In reverse this part leads the way through the sewer. It closes the tail of a small crawler and must ride up onto a pipe joint that stands 5 mm high, without catching.

It goes on a flat aluminium face, 91 mm round, cut flat 36.5 mm above and 34 mm below its centre. That centre is the datum. The face has an 18 mm bore and four M3 threads, 6.2 mm deep, on a 77 mm circle at 30, 150, 210 and 330 degrees. A relief valve inside the bore must be able to blow off to the outside.

The floor is 35 mm below the centre. A towing plate passes 37 mm above it, and the hook in its eye needs everything further back than 16 mm. It will be scraped often and should be cheap to replace. 60 a year, plus spares.

Something that scrapes over concrete and gets replaced should slide well and cut fast: acetal, turned from rod, then milled for flats, ramp and holes.

The cap is 12 mm thick, so the hook keeps its space. The flats continue those of the face it sits on. Underneath, a ramp 11 mm long and 7 mm high starts 1 mm from that face. The trailing edge so stands 27 mm under the centre, 8 mm above the floor, and a 5 mm joint meets a slope. A chamfer of 5 x 4.5 mm does the same along the round sides.

A pilot 17.8 mm across and 2 mm high centres it in the bore. The four screws are sunk, with 6.8 mm of acetal under their heads; M3 x 12 then reaches 5.2 mm into the threads. A 3 mm hole through the middle lets the valve blow off.

The part in FreeCAD (millimetres):

```python
"""Tail cap."""

import math
import FreeCAD as App
import Part
from FreeCAD import Vector


def bolt_circle(d, angles):
    return [(d / 2 * math.cos(math.radians(a)), d / 2 * math.sin(math.radians(a))) for a in angles]


CLEAR = {2: 2.4, 2.5: 2.9, 3: 3.4, 4: 4.5}
COUNTERBORE = {2.5: 5, 3: 6.5, 4: 8}
LEAD_IN = 0.5
SLIP = 0.1
RING_D = 91
TAIL_FLAT = 36.5
TAIL_KEEL = 34  # from the centre down to the lower flat, level with that of the face it sits on
TAIL_RAMP = (11, 7)  # long and high: in reverse the cap rides up a displaced joint
RING_BORE = 18
CAP_L, CAP_CHAMFER = 12, (5, 4.5)
CAP_SEAT, CAP_PILOT, CAP_VENT = 6.8, 2, 3  # the relief valve blows off through the vent
CAP_SCREWS = bolt_circle(77, (30, 150, 210, 330))


def half_section(points):
    """A closed outline of (radius, z) corners, to be revolved about Z."""
    corners = [Vector(0, r, z) for r, z in points]
    return Part.Face(Part.makePolygon(corners + corners[:1]))


def tail_ramp():
    """The wedge that the ramp takes off the tail's cap."""
    long, high = TAIL_RAMP
    y, z = -TAIL_KEEL, CAP_L - long
    corners = [Vector(-RING_D, y - high, z - long), Vector(-RING_D, y + 2 * high, z + 2 * long),
               Vector(-RING_D, y - high, z + 2 * long)]
    return Part.Face(Part.makePolygon(corners + corners[:1])).extrude(Vector(2 * RING_D, 0, 0))


CAP_PROFILE = [(0, -CAP_PILOT), (RING_BORE / 2 - SLIP - LEAD_IN, -CAP_PILOT), (RING_BORE / 2 - SLIP, LEAD_IN - CAP_PILOT),
               (RING_BORE / 2 - SLIP, 0), (RING_D / 2, 0), (RING_D / 2, CAP_L - CAP_CHAMFER[0]), (RING_D / 2 - CAP_CHAMFER[1], CAP_L), (0, CAP_L)]

cap = half_section(CAP_PROFILE).revolve(Vector(0, 0, 0), Vector(0, 0, 1), 360)
flats = Part.makeBox(2 * RING_D, TAIL_FLAT + TAIL_KEEL, 3 * CAP_L, Vector(-RING_D, -TAIL_KEEL, -CAP_L))
cap = cap.common(flats)
cap = cap.cut(tail_ramp())
for x, y in CAP_SCREWS:
    cap = cap.cut(Part.makeCylinder(COUNTERBORE[3] / 2, CAP_L, Vector(x, y, CAP_SEAT)))
    cap = cap.cut(Part.makeCylinder(CLEAR[3] / 2, 3 * CAP_L, Vector(x, y, -CAP_L)))
cap = cap.cut(Part.makeCylinder(CAP_VENT / 2, 3 * CAP_L, Vector(0, 0, -CAP_L)))

result = cap
Part.show(result)
```
